- A service box of 1.9 mm sheet steel hangs on a robot carriage by only two M8 screws through its back. This part must spread their hold.
- Datum: midway between the screws, which are 30 mm apart on a level line.
- Inside the box, the top is 125 mm above the datum and the bottom 225 mm below. A side wall stands 50 mm to one side, and a circuit board begins 50 mm to the other.
- The full box weighs about 8 kg. Its centre of mass lies 70 mm to the board's side and 70 mm in front of the back.
- The carriage starts and stops all day.
- 30 a year.

Two screws close together in thin sheet would let the back flex and crack round the holes. A plate behind them carries the load over the box's height.

I use 6.35 mm S235, laser-cut and welded inside the back. Stiffness goes with the cube of thickness, so it is (6.35 / 1.9)³ = 37 times as stiff as the sheet. At 70 × 330 mm it leaves 10 mm at top and bottom and about 15 mm on each side.

The two 9 mm holes sit 49.5 mm above its middle, where the carriage's threads are. The section through them is the weakest: 8 kg × 9.81 × 70 mm / (52 × 6.35² / 6) = 16 MPa at rest, which leaves ample room for the jolts.

The part in CadQuery (millimetres):

```python
"""Box stiffener. Spreads the hold of the two screws over the back of the service box.
The origin is the plate's middle, 49.5 mm below the datum, on the face that lies against the back; y points up and x toward the side wall."""

import cadquery as cq

PLATE_6 = 6.35
PLATE_19 = 19.05
CLEARANCE = {3: 3.4, 4: 4.5, 5: 5.5, 6: 6.6, 8: 9, 10: 11, 12: 13.5, 16: 17.5, 20: 24}
SERVICE_BOX, SERVICE_AT, SERVICE_SCREWS_X = (245, 110, 350), (-270, -215), (-215, -185)

SERVICE_SCREWS = [(x - SERVICE_AT[0], PLATE_19 / 2 - SERVICE_AT[1] - SERVICE_BOX[2] / 2) for x in SERVICE_SCREWS_X]
STIFFENER_X = sum(x for x, _ in SERVICE_SCREWS) / 2
shape = (70, SERVICE_BOX[2] - 20)
thickness = PLATE_6
corner = 3

result = (
    cq.Workplane("XY")
    .rect(*shape)
    .extrude(thickness)
    .edges("|Z")
    .fillet(corner)
    .faces(">Z")
    .workplane(origin=(0, 0, thickness))
    .pushPoints([(x - STIFFENER_X, y) for x, y in SERVICE_SCREWS])
    .hole(CLEARANCE[8])
)
```
